Six equal links hang the head of a delta printer from its three carriages. If their lengths differ, the head tilts, so all must match closely. All sizes are from the ball's centre at either end.

- Ball centres are 212 mm apart; the balls are 10 mm.
- Each end holds an acetal cup, 10.2 mm across, from 2.9 to 5.3 mm, and behind it a magnet of 10 x 10 mm, from 5.3 to 15.3 mm. Neither may come out when the ball is pulled off with 15 N.
- Behind the ball is a stem, 6.6 mm across at 4.2 mm. On the carriage it widens to 16 mm at 18 mm, on the head to 13 mm at 6 mm. The link leans up to 36° from the stem's axis and must not touch it.
- A second link runs parallel, 45 mm away.
- The links move with the head, so they should be light.
- 18,000 a year.

Equal length and 18,000 pieces both point to one small mould: every arm then comes from the same steel. ABS is light, and can be staked with a hot tool.

The mould doesn't settle the length alone. Each ball bears on its cup, the cup on the magnet, and the magnet on the pocket's floor. Such magnets are commonly 10 ± 0.1 mm long, so the two in a link can put it 0.2 mm out. Two neighbours could then differ by 0.4 mm, which over their 45 mm is a tilt of about 0.5°. So the finished arms must be gauged from ball to ball, and sorted into sets of six that match within 0.05 mm.

The shank is 9.3 x 7 mm. A recess 1.5 mm deep in each broad face leaves a 4 mm web, which saves weight and avoids a thick core that would sink. About 48 mm² remain, so 15 N gives only 0.3 MPa. The mould parts along the shank's edges, and the sides have draft.

Each end swells to a bulb 15.8 mm across round the magnet. Its pocket is 10.05 mm wide at the floor and opens by 0.55° a side, so the slide can withdraw. A rim 0.6 mm thick is staked inward to 9.5 mm, over the 10.2 mm cup, and holds cup and magnet. A tapered hole behind the magnet cores out the bulb.

The bulb begins 2.3 mm in front of the ball's centre, which keeps it off the stem. Small oval windows remain where pins steady the mould's cores.

The model, in OpenSCAD:

```openscad
// Arm.

$fn = 96;
eps = 0.01;

ARM_L = 212;
SIDES = [-1, 1];
ARM_TIP = 2.3;
SHANK_W = 9.3;
SHANK_T = 7;
SHANK_R = 1.2;
SHANK_DRAFT = 0.3;
RECESS_W = 5.2;
RECESS_H = 1.5;
BULB = [[5.9, ARM_TIP], [7.1, 4.6], [7.9, 10], [7.5, 16], [6.3, 22], [4.8, 28], [3.2, 33]];  // radius, length
BULB_STEPS = 12;  // facets between two points of the bulb
WINDOW_AT = 9;
WINDOW = [4.6, 1.8];
WINDOW_DRAFT = 3;
MAGNET_L = 10;
MAGNET_AT = 5.3;
MAGNET_BORE = 10.05;
POCKET_DRAFT = 0.55;
POCKET_MOUTH = MAGNET_BORE + 2 * (MAGNET_AT + MAGNET_L - ARM_TIP) * tan(POCKET_DRAFT);
LIP_BORE = 9.5;
LIP_T = 0.6;  // the lip that is staked over the cup
ARM_CORE = [7.4, 2.4, 31];  // cored hole behind the magnet: two diameters and its end

// Slope at the first of four points, from the cubic through them.
function end_slope(p0, p1, p2, p3) =
    let (a = norm(p1 - p0), b = norm(p2 - p1), c = norm(p3 - p2),
         d0 = (p1 - p0) / a, d1 = (p2 - p1) / b, d2 = (p3 - p2) / c,
         s0 = (d1 - d0) / (a + b), s1 = (d2 - d1) / (b + c))
    d0 - a * s0 + a * (a + b) * (s1 - s0) / (a + b + c);

// Slopes at all points that make the curvature continuous, by relaxation; the end slopes stay.
function relax(m, h, d, rounds = 40) =
    rounds == 0 ? m :
    relax([for (i = [0 : len(m) - 1])
               i == 0 || i == len(m) - 1 ? m[i] :
               (3 * (h[i] * d[i - 1] + h[i - 1] * d[i]) - h[i] * m[i - 1] - h[i - 1] * m[i + 1])
               / (2 * (h[i - 1] + h[i]))],
          h, d, rounds - 1);

// A smooth cubic curve through the points, as a point list.
function spline(p, steps) =
    let (n = len(p) - 1,
         h = [for (i = [0 : n - 1]) norm(p[i + 1] - p[i])],
         d = [for (i = [0 : n - 1]) (p[i + 1] - p[i]) / h[i]],
         first = end_slope(p[0], p[1], p[2], p[3]),
         last = -end_slope(p[n], p[n - 1], p[n - 2], p[n - 3]),
         m = relax([for (i = [0 : n]) i == 0 ? first : i == n ? last : d[i]], h, d))
    [for (i = [0 : n - 1], k = [0 : steps - 1])
         let (u = k / steps)
         (2 * pow(u, 3) - 3 * pow(u, 2) + 1) * p[i]
         + (pow(u, 3) - 2 * pow(u, 2) + u) * h[i] * m[i]
         + (3 * pow(u, 2) - 2 * pow(u, 3)) * p[i + 1]
         + (pow(u, 3) - pow(u, 2)) * h[i] * m[i + 1],
     p[n]];

// Both ends of the arm; z points into the arm.
module arm_ends() {
    children();
    translate([0, 0, ARM_L]) rotate([180, 0, 0]) children();
}

// The room for cup and magnet, and the cored hole behind them.
module arm_pocket() {
    floor_z = MAGNET_AT + MAGNET_L;
    rotate_extrude()
        difference() {
            polygon([[0, ARM_TIP - eps], [POCKET_MOUTH / 2, ARM_TIP - eps], [POCKET_MOUTH / 2, ARM_TIP],
                     [MAGNET_BORE / 2, floor_z], [ARM_CORE[0] / 2, floor_z],
                     [ARM_CORE[1] / 2, ARM_CORE[2]], [0, ARM_CORE[2]]]);
            // the rim is staked over the cup with a hot tool
            translate([LIP_BORE / 2, ARM_TIP - 1]) square([2, 1 + LIP_T]);
        }
}

module bulb() {
    rotate_extrude()
        polygon(concat(spline(BULB, BULB_STEPS), [[0, BULB[len(BULB) - 1][1]], [0, ARM_TIP]]));
}

// The shank's section, with a recess in each broad face.
module shank_section() {
    draft = atan(SHANK_DRAFT / (SHANK_T / 2));
    corner_y = SHANK_T / 2 - SHANK_R;
    corner_x = SHANK_W / 2 - corner_y * tan(draft) - SHANK_R / cos(draft);
    difference() {
        hull() {
            polygon([[-SHANK_W / 2, 0], [SHANK_W / 2, 0], [0, 1]]);
            for (x = SIDES, y = SIDES)
                translate([x * corner_x, y * corner_y]) circle(SHANK_R);
        }
        for (side = SIDES)
            scale([1, side])
                polygon([[-RECESS_W / 2 - eps / 2, SHANK_T / 2 + eps],
                         [-RECESS_W / 2 + RECESS_H / 2, SHANK_T / 2 - RECESS_H],
                         [RECESS_W / 2 - RECESS_H / 2, SHANK_T / 2 - RECESS_H],
                         [RECESS_W / 2 + eps / 2, SHANK_T / 2 + eps]]);
    }
}

// Windows left by the pins that steady the cores.
module windows() {
    depth = BULB[2][0] / 2 + 1;
    for (side = SIDES)
        translate([0, side * (MAGNET_BORE / 2 - 1), WINDOW_AT])
            rotate([-90 * side, 0, 0])
                hull()
                    for (end = SIDES)
                        translate([0, end * (WINDOW[0] - WINDOW[1]) / 2, 0])
                            cylinder(h = depth, r1 = WINDOW[1] / 2,
                                     r2 = WINDOW[1] / 2 + depth * tan(WINDOW_DRAFT));
}

// The arm before its ends are hollowed: a shank with a recess in each broad face, and two bulbs.
module arm_body() {
    start = BULB[len(BULB) - 3][1];
    difference() {
        union() {
            translate([0, 0, start])
                linear_extrude(height = ARM_L - 2 * start) shank_section();
            arm_ends() bulb();
        }
        arm_ends() windows();
    }
}

difference() {
    arm_body();
    arm_ends() arm_pocket();
}
```
